This piece joins the front left landing leg to the drone's frame. Take as datum the point where the leg's axis meets the frame's underside.

The underside is flat there, with four M4 threads through 5 to 6 mm of metal, on a rectangle 42 mm fore and aft by 30 mm across, centred on the datum. The leg is a round tube, 26 mm outside and 22 inside. It leans 5 degrees outboard from the square to that face. Its end must stand on something solid 14 mm below the datum, and a bent leg must be replaceable in the field. The leg is the front end of a hoop, whose rear end stands in a second socket with four screws of its own. Two crossbars tie this hoop to the one on the right, each held to it by one bolt.

In a hard landing the foot takes 550 N upward. It touches the ground about 425 mm below, up to 58 mm outboard and 64 mm aft of the datum. Mud, washing water and fertiliser reach the piece. Yearly need: 20,000.

The worst landing gives 550 N x 86 mm = 47 N m at the frame. Over the 42 x 30 mm screw pattern that is about 1 kN in the worst corner screw, which an M4 carries easily.

I die-cast it in A380: a 4.5 mm plate of 56 x 44 mm with a leaning sleeve, 35 mm across at the plate and tapering by 1 degree a side for the die. Two tapered gussets run fore and aft from plate to sleeve. The piece is painted, because bare A380 pits under wet fertiliser.

The sleeve is cored right through, then bored to 26.25 mm from the open end and stopped 14 mm from the datum. This leaves a ledge about 1.5 mm wide that the tube's wall stands on, and 50 mm of grip. The ledge is cut flat, square to the bore, because a drill's point would slope it by 31 degrees, and only the tube's outer edge would bear. The landing load so goes into the ledge, and one M5 cross bolt only keeps the leg in. To change a bent leg, undo the four screws here, the four at the rear socket and the hoop's two crossbar bolts, and lower the hoop. With the cross bolt out of each socket, both draw off its ends.

CAD program (CadQuery, mm):

```python
"""Front left socket."""

import math
import cadquery as cq


def sin(angle):
    return math.sin(math.radians(angle))


def cos(angle):
    return math.cos(math.radians(angle))


def tan(angle):
    return math.tan(math.radians(angle))


CLEAR = {4: 4.5, 5: 5.5}
WAY, HINGE, TILT, ROLL = -1, (222, -305, 460), 8, 3
BEAM_X = 188
LEG_D = 26
LEG_TRACK, LEG_LEAN = 456, 8
HOOP = ((-346, 410), (-391, 108))
FORK_GAP = 63
FLANGE = 7
WEB_BACK = -20
DRAFT_OUT, DRAFT_IN = 0.5, 0.8
SOCKET_L, SOCKET_D, SOCKET_PLATE, SOCKET_FLOOR, SOCKET_BOLT = 64, 35, 4.5, 14, 50
SOCKET_SCREWS, SOCKET_GUSSET = (21, 15), 27


def post(d, z0, z1, draft=0):
    """A round boss or hole of diameter d at z0, which narrows toward z1 by its draft."""
    r1 = d / 2 - abs(z1 - z0) * tan(draft)
    profile = [(0, z0), (d / 2, z0), (r1, z1), (0, z1)]
    return cq.Workplane("XZ").polyline(profile).close().revolve(360, (0, 0), (0, 1))


def end_place():
    """An end frame: z points away from the hopper, y upward, and the fold bolts lie on x."""
    return cq.Location(cq.Plane((0, *HINGE[1:]), (-WAY, 0, 0), (0, WAY * cos(TILT), -WAY * sin(TILT))))


def hoop_plane(side):
    """The plane of a landing hoop: x aft, y up its legs."""
    return cq.Plane((side * LEG_TRACK / 2, 0, LEG_D / 2), (0, 1, 0), (cos(LEG_LEAN), 0, side * sin(LEG_LEAN)))


def pierce(plane, origin, along):
    """Where a line meets a plane."""
    return origin + along * ((plane.origin - origin).dot(plane.zDir) / along.dot(plane.zDir))


def frame_middle(x):
    return -(HINGE[0] - x) * tan(ROLL)


def fork_inside(z):
    return FORK_GAP / 2 + z * tan(DRAFT_IN)


def fork_outside(z):
    return fork_inside(WEB_BACK) + FLANGE - (z - WEB_BACK) * tan(DRAFT_OUT)


def lower_flange(x, z):
    """A place on the outside of an end frame's lower flange."""
    normal = (sin(ROLL) * cos(DRAFT_OUT), -cos(ROLL) * cos(DRAFT_OUT), sin(DRAFT_OUT))
    return cq.Location(cq.Plane((x, frame_middle(x) - fork_outside(z) / cos(ROLL), z), (cos(ROLL), sin(ROLL), 0), normal))


def leg(hoop):
    """A point on a leg's axis and the way down it."""
    top, knee = (hoop.toWorldCoords((y, (z - LEG_D / 2) / cos(LEG_LEAN), 0)) for y, z in HOOP)
    return top, (knee - top).normalized()


def socket_places(hoop):
    """A leg socket (z down the leg), and its plate on the lower flange."""
    face = cq.Plane(end_place() * lower_flange(BEAM_X, 0))
    top, down = leg(hoop)
    centre = pierce(face, top, down)
    long = face.yDir
    return cq.Plane(centre, long - down * long.dot(down), down), cq.Plane(centre, long, face.zDir)


hoop = hoop_plane(1)
place, seat = socket_places(hoop)
plate = cq.Plane(cq.Location(place).inverse * cq.Location(seat))
outward = place.toLocalCoords(place.origin + hoop.zDir)

# gussets
gussets = (
    cq.Workplane("XY", origin=(0, 0, -3))
    .rect(2 * SOCKET_GUSSET, 5.2)
    .workplane(offset=SOCKET_L - 4 + 3)
    .rect(30, 3.4)
    .loft()
)
below_plate = cq.Workplane(plate).rect(200, 200).extrude(-60)

long, wide = SOCKET_SCREWS[0] + 7, SOCKET_D / 2 + 4.5
under = plate.toLocalCoords(cq.Vector(0, 0, SOCKET_PLATE / plate.zDir.z))
foot = cq.Sketch().rect(2 * long, 2 * wide).vertices().fillet(7)
foot_top = cq.Sketch().rect(2 * (long - 0.08), 2 * (wide - 0.08)).vertices().fillet(7 - 0.08)
flange_plate = cq.Workplane(plate).placeSketch(foot, foot_top.moved(cq.Location(under))).loft(ruled=True)

screw_holes = (
    cq.Workplane(plate)
    .workplane(offset=SOCKET_PLATE)
    .rect(2 * SOCKET_SCREWS[0], 2 * SOCKET_SCREWS[1], forConstruction=True)
    .vertices()
    .circle(CLEAR[4] / 2)
    .extrude(-(SOCKET_PLATE + 1))
)
bolt_hole = (
    cq.Workplane(cq.Plane((0, 0, SOCKET_BOLT), (0, 0, 1), outward))
    .circle(CLEAR[5] / 2)
    .extrude(SOCKET_D, both=True)
)

result = (
    post(SOCKET_D + 40 * tan(1), -20, SOCKET_L, 1)
    .union(gussets)
    .cut(below_plate)
    .union(flange_plate)
    .cut(post(LEG_D - 0.8, SOCKET_L, -20, 1.1))
    .cut(post(LEG_D + 0.25, SOCKET_L, SOCKET_FLOOR))  # bored flat, so that the tube's end stands square on the ledge
    .cut(bolt_hole)
    .cut(screw_holes)
)
```
